This stretch of a survey drone's right wing fills the gap between the pod's stub at x = 70 and the boom's saddle at x = 267, and is bonded to both. The section is NACA 4412 at 2° incidence with a straight leading edge, chord 202 mm inboard and 187 mm outboard; two carbon spars pass through, 16 mm in diameter at y = −45 and 6 mm at y = −95 and 2.3 mm lower, and carry the bending, while this piece takes the boom's twist to the pod, 7 N·m when one lift rotor pulls alone. Eight motor and servo leads run through between y = −58 and −86, the skin may warm by 30 °C in the sun while carbon keeps its length, and 50 are needed a year.

Twist is best carried by a closed skin. The section encloses about 2,900 mm², so 7 N·m in a 0.8 mm skin gives 7,000 / (2 × 2,900 × 0.8) = 1.5 MPa. That allows a thin shell, which I sinter in PA12 with its ribs inside.

At the saddle the twist enters through a 2 mm rib; the other three are 0.8 mm. The end ribs are holed only in the front two bays and stay solid behind. The hole between the spars is also the way for the leads.

In 30 K this length of nylon grows about 0.65 mm and the spars don't. The shell is therefore not glued to them. It bears on them through short bored collars at each rib, with 0.4 mm of play, and slides. The inboard mouths of the bores are chamfered so that the tubes find their way in.

CAD program (CadQuery, mm):

```python
"""Centre wing right."""

import math
import cadquery as cq

SKIN, RIB, EDGE = 0.8, 0.8, 1.0  # wall, rib, trailing edge
BORE_PLAY = 0.4
LEAD_IN = 0.4
ROOT_CHORD = 208
TIP_CHORD = 134
TAPER_END = 930
WING_THICK, WING_CAMBER, CAMBER_AT, INCIDENCE = 0.12, 0.04, 0.4, 2  # no dihedral, so that straight tubes join the panels
STUB_X = 70
SADDLE_X = 267
SPAR_Y = -45
SPAR_D = 16
REAR_SPAR_Y = -95
REAR_SPAR_Z = -2.3
REAR_SPAR_D = 6
CENTRE_RIBS = (135, 201)
COLLAR_L, COLLAR_WALL, BOOM_RIB = 4, 1.4, 2
RIB_BAYS = ((-10, -33), (-56, -88), (-103, -132))  # lightening holes


def chord(x):
    return ROOT_CHORD + (TIP_CHORD - ROOT_CHORD) * x / TAPER_END


def camber_z(x, y):
    s = -y / chord(x)
    arch = 1 - ((s - CAMBER_AT) / (CAMBER_AT if s < CAMBER_AT else 1 - CAMBER_AT)) ** 2
    return chord(x) * (WING_CAMBER * arch - math.tan(math.radians(INCIDENCE)) * s)


def mean_z(x, y):
    return camber_z(x, y) - camber_z(x, SPAR_Y)


def half_depth(x, y):
    s = max(-y / chord(x), 0)
    return 5 * WING_THICK * chord(x) * (0.2969 * s**0.5 - 0.126 * s - 0.3516 * s**2 + 0.2843 * s**3 - 0.1036 * s**4) + EDGE * s / 2


def foil_point(x, t, inset=0):
    """t runs from -1 at the lower trailing edge through the nose to 1 at the upper one."""
    def on_skin(u):
        y = -chord(x) * u * u
        return cq.Vector(x, y, mean_z(x, y) + math.copysign(half_depth(x, y), u))
    way = (on_skin(t + 1e-4) - on_skin(t - 1e-4)).normalized()
    return on_skin(t) + cq.Vector(0, -way.z, way.y) * inset


def foil_end(x, inset, depth=2.0):
    """Where a hollow section ends: the room between the skins has closed to this depth."""
    if inset <= 0:
        return 1
    lo, hi = 0.6, 1
    for _ in range(20):
        t = (lo + hi) / 2
        lo, hi = (t, hi) if half_depth(x, -chord(x) * t * t) > inset + depth / 2 else (lo, t)
    return lo


def foil_wire(x, inset=0, count=32):
    end = foil_end(x, inset)
    points = [foil_point(x, -end + 2 * end * k / count, inset) for k in range(count + 1)]
    skin = cq.Edge.makeSpline(points, parameters=[float(k) for k in range(count + 1)])
    return cq.Wire.assembleEdges([skin, cq.Edge.makeLine(skin.endPoint(), skin.startPoint())])


def panel(x0, x1, inset=0):
    return cq.Workplane(obj=cq.Solid.makeLoft([foil_wire(x0, inset), foil_wire(x1, inset)], True))


def rib(x, x0, x1, bays):
    """A rib across the room of a shell, with a lightening hole in each bay."""
    web = cq.Workplane("YZ", origin=(x0, 0, 0)).moveTo(-chord(x) / 2, 0).rect(chord(x) + 20, 60)
    for y0, y1 in bays:
        y1 = max(y1, -0.76 * chord(x))
        high = 2 * min(half_depth(x, y0 - 3), half_depth(x, y1 + 3)) - 5
        high = max(high, 4) if high > 1.5 else high
        if high >= 4 and y0 - y1 > high + 1:
            lean = math.degrees(math.atan2(mean_z(x, y0) - mean_z(x, y1), y0 - y1))
            web = web.moveTo((y0 + y1) / 2, mean_z(x, (y0 + y1) / 2)).slot2D(y0 - y1, high, lean)
    return web.extrude(x1 - x0)


def boom_rib(x, x0, x1):
    """The heavier ribs that take the boom's twist from the saddle and hand it to the pod"""
    return rib(x, x0, x1, RIB_BAYS[:2])


def collars(x0, x1):
    """Blocks that are bored for the spars."""
    return (
        cq.Workplane("YZ", origin=(x0, 0, 0))
        .moveTo(REAR_SPAR_Y, 0).rect(REAR_SPAR_D + 2 * COLLAR_WALL, 40)
        .moveTo(SPAR_Y, 0).rect(SPAR_D + 2 * COLLAR_WALL, 40)
        .extrude(x1 - x0)
    )


def spar_bore(x0, x1, y, z, d):
    """A bore with a chamfer at its mouth at x0."""
    mouth = cq.Solid.makeCone(
        d / 2 + LEAD_IN + 0.2, d / 2 - 0.2, LEAD_IN + 0.4, cq.Vector(x0 - 0.2, y, z), cq.Vector(1, 0, 0)
    )
    return (
        cq.Workplane("YZ", origin=(x0 - 1, y, z))
        .circle(d / 2)
        .extrude(x1 - x0 + 2)
        .union(cq.Workplane(obj=mouth))
    )


def make_centre_wing_right():
    room = (
        panel(STUB_X - 1, SADDLE_X + 1, SKIN)
        .cut(boom_rib(STUB_X, STUB_X - 2, STUB_X + RIB))
        .cut(collars(STUB_X - 2, STUB_X + COLLAR_L))
    )
    for x in CENTRE_RIBS:
        room = room.cut(rib(x, x, x + RIB, RIB_BAYS)).cut(collars(x - COLLAR_L / 2, x + COLLAR_L / 2))
    room = (
        room
        .cut(boom_rib(SADDLE_X, SADDLE_X - BOOM_RIB, SADDLE_X + 2))
        .cut(collars(SADDLE_X - COLLAR_L, SADDLE_X + 2))
    )
    return (
        panel(STUB_X, SADDLE_X)
        .cut(room)
        .cut(spar_bore(STUB_X, SADDLE_X, SPAR_Y, 0, SPAR_D + BORE_PLAY))
        .cut(spar_bore(STUB_X, SADDLE_X, REAR_SPAR_Y, REAR_SPAR_Z, REAR_SPAR_D + BORE_PLAY))
    )


result = make_centre_wing_right()
```
